Water must not creep along the AC power leads into the back of a vehicle charging inlet. Each of the two leads passes through a seal of its own.

- Lead: round silicone jacket, 5.5 mm across.
- Seat: a plastic bore, 8 mm across and 6 mm deep. Its floor has a 5.9 mm hole for the lead.
- A flat cap with a 5.7 mm hole closes the seat. The seal must not hold the cap off.
- The lead is already crimped to its contact, so the seal is threaded on from the free end and pushed into the seat by hand.
- Splashed water, no pressure. The seal takes no pull; the lead is clamped elsewhere.
- From -30 °C outdoors to 90 °C near the contacts.
- 40,000 a year.

Between the 5.5 mm jacket and the 8 mm seat there is a ring-shaped gap of 1.25 mm. A plain sleeve thick enough to seal it would be hard to push in and would have nowhere to bulge, so this one seals on two narrow ribs.

- **Ribs:** the rubber is 1.56 mm thick there, and the gap squeezes it by 20%. The second rib still seals if the first lies on a scratch.
- **Body:** only 0.83 mm thick, it leaves room beside the ribs for the displaced rubber.
- **Bore:** 5.3 mm, so it stretches 0.2 mm over the jacket and stays where it is put.
- **Length:** 5.6 mm in a 6 mm seat, so the cap closes without pressing on it.
- **Material:** silicone stays soft at -30 °C and bears 90 °C.
- **Process:** compression moulding, parted at an end face so that no flash crosses the ribs.

CAD program (OpenSCAD, mm):

```openscad
// Wire seal.

$fn = 96;

PLAY = 0.2;
SQUEEZE = 0.2;

// Lead's diameter, seat's diameter and depth
lead = 5.5;
seat = 8;
seat_l = 6;

gap = (seat - lead) / 2;
bore = (lead - PLAY) / 2;
length = seat_l - 2 * PLAY;
body = bore + 2 * gap / 3;
rib = bore + gap / (1 - SQUEEZE);
ribs = [
    for (z = [0.3 * length, 0.7 * length])
        each [[body, z - 0.8], [rib, z - 0.25], [rib, z + 0.25], [body, z + 0.8]]
];

// A solid of revolution about z from [radius, z] points.
module turned(points) {
    rotate_extrude()
        polygon(points);
}

turned(concat([[bore, 0], [body, 0]], ribs, [[body, length], [bore, length]]));
```
